Inside a control box that rides on a fast robot carriage, a 2 mm sheet carrying circuit boards stands on a narrow foot and would shake at its top. This part ties that top to the box's back wall. The two sheets' facing surfaces are 286 mm apart, and each has a 4.5 mm hole for an M4 screw, in line with the other. Amplifiers end 29 mm below the line between the holes and need free air above them; the roof is 20 mm above it. The force along the line is about 20 N, either way. 300 a year are needed.

The job is to hold a distance in push and pull, so a plain round rod does it. It is sawn from 10 mm 6061-T6 bar to 286 mm, the gap itself, and its square ends set the sheets apart.

Each end has an M4 thread 10 mm deep, so one screw through each sheet clamps it. The 10 mm face leaves about 2.7 mm of bearing round the clearance hole.

Stiffness is ample. Pinned at both ends, the rod would buckle at π² x 70,000 x 491/286² = 4.1 kN, against 20 N. The diameter comes from the seat round the screw and not from the load.

It leaves 24 mm free above the amplifiers, and a rod this thin hardly hinders their air. A folded strip would need flanges and more screws for the same job.

CAD program (build123d, mm):

```python
"""Stay."""

from build123d import *

X, Y, Z = Vector(1, 0, 0), Vector(0, 1, 0), Vector(0, 0, 1)
PITCH = {3: 0.5, 4: 0.7, 5: 0.8, 6: 1.0, 8: 1.25}
CORE = {3: 2.5, 4: 3.3, 5: 4.2, 6: 5.0, 8: 6.8}
SHEET = 2
BOX_Y = (-80, 250)
BACK_WALL = BOX_Y[1] - SHEET
GEAR_Y = -38
STAY_D = 10
STAY_L = BACK_WALL - GEAR_Y


def frame(at, z=Z, x=None):
    return Location(Plane(at, x_dir=x or (Y if abs(Vector(z).X) > 0.9 else X), z_dir=z))


def bosses(d, points, way, length, mode=Mode.ADD):
    with Locations(*[frame(p, way) for p in points]):
        Cylinder(d / 2, length, align=(Align.CENTER, Align.CENTER, Align.MIN), mode=mode)


def holes(d, points, way, depth):
    bosses(d, points, way, depth, Mode.SUBTRACT)


def blind_taps(size, points, way, depth):
    holes(size, points, way, depth)
    holes(CORE[size], points, way, depth + 2.5 * PITCH[size])


with BuildPart() as stay:
    bosses(STAY_D, [(0, 0, 0)], Z, STAY_L)
    blind_taps(4, [(0, 0, 0)], Z, 10)
    blind_taps(4, [(0, 0, STAY_L)], -Z, 10)

result = stay.part
```
